Turning this knob sets how much paint a touch-up gun sprays, by limiting the needle's lift to anything from 0 to 3 mm. It screws into a housing tapped M6 x 0.5 for 10.6 mm from its mouth; from that mouth, the needle's 3.2 mm tail ends 8.1 mm outside when the needle is shut, and a spring (5.1 mm outside, 3.7 mm inside, 16.8 mm free, 2.7 N/mm) stands on the needle's collar 18.9 mm inside, to be preloaded to about 12.6 N by the knob at full lift. A hard squeeze of the trigger drives the tail against the knob with 220 N. Fingers wet with thinners must be able to turn it, shutting the needle fully whatever the tolerances, on 20,000 guns a year.

One turned piece does three jobs: stop, spring seat and handle. It is C360 brass, chromed.

The tail runs in a 3.5 mm hole, and the hole's floor is the stop. At full lift the floor stands 3 mm behind the tail; six turns in, it holds the needle on its seat. The head is then still 0.5 mm off the housing, so tolerances cannot keep the knob from shutting the needle.

The stem's end reaches 6.7 mm into the housing at full lift. That leaves the spring 12.2 mm long, for 12.6 N, and this push on the thread also keeps the setting.

The weakest section is the 5.3 mm neck round the hole: 12.4 mm², so 220 N gives 18 MPa.

The head is 10.2 mm across and 11.6 mm long, with a straight knurl of 32 grooves. Forced with more than the fingertips, the knob would press the needle into its seat.

CAD program (CadQuery, mm):

```python
"""Fluid knob. The floor of its hole stops the needle. Screwed home, it holds the needle on its seat, and its head stands just clear of the housing.

z runs outward from the underside of the head, which at full lift stands 3.5 mm outside the housing's mouth.
Names that end in _X are places along the gun, measured back from the air cap's face."""

from math import radians, sin
import cadquery as cq

KNOB_THREAD = (6, 0.5)
KNURL_DEPTH = 0.3
NEEDLE_TAIL_L = 30
AIR_LEAD, NEEDLE_LIFT = 1.2, 3
VALVE_X = 63
VALVE_L = 45
HOUSING_X = 116.7
HOUSING_L = 14.4
KNOB_SPARE = 0.5  # left under its head when it has shut the needle
KNOB_D, KNOB_L, KNOB_NECK_L = 10.2, 11.6, NEEDLE_LIFT + KNOB_SPARE
KNOB_X = HOUSING_X + HOUSING_L + KNOB_NECK_L
KNOB_STEM_L, KNOB_HOLE = 10.2, 3.5
STOP_COLLAR_X = VALVE_X + VALVE_L + AIR_LEAD
KNOB_FLOOR = STOP_COLLAR_X + NEEDLE_TAIL_L + NEEDLE_LIFT - KNOB_X


def half_section(*corners):
    """The sketch of a solid of revolution about z, through corners (diameter, z)."""
    points = [(0, corners[0][1]), *[(d / 2, z) for d, z in corners], (0, corners[-1][1])]
    return cq.Workplane("XZ").polyline(points).close()


def knurl(d, z0, z1, teeth):
    """The grooves of a straight knurl."""
    half = 0.45 * d * sin(radians(180 / teeth))
    groove = (
        cq.Workplane("XY")
        .polyline([(-KNURL_DEPTH, 0), (0.05, -half), (0.05, half)])
        .close()
        .extrude(z1 - z0)
        .translate((0, 0, z0))
        .val()
    )
    return (
        cq.Workplane("XY")
        .polarArray(d / 2, 180 / teeth, 360, teeth)
        .eachpoint(lambda loc: groove.moved(loc))
    )


d, neck = KNOB_THREAD[0], KNOB_THREAD[0] - 0.7
knob = half_section(
    (neck, -KNOB_STEM_L), (d, 0.35 - KNOB_STEM_L), (d, -KNOB_NECK_L), (neck, -KNOB_NECK_L), (neck, 0),
    (KNOB_D - 2.4, 0), (KNOB_D, 1.2), (KNOB_D, KNOB_L - 0.6), (KNOB_D - 1.2, KNOB_L),
).revolve(360, (0, 0, 0), (0, 1, 0))
knob = knob.cut(
    cq.Workplane("XY", origin=(0, 0, -KNOB_STEM_L))
    .circle(KNOB_HOLE / 2)
    .extrude(KNOB_FLOOR + KNOB_STEM_L)
)
knob = knob.cut(knurl(KNOB_D, 0, KNOB_L, 32))

result = knob
```
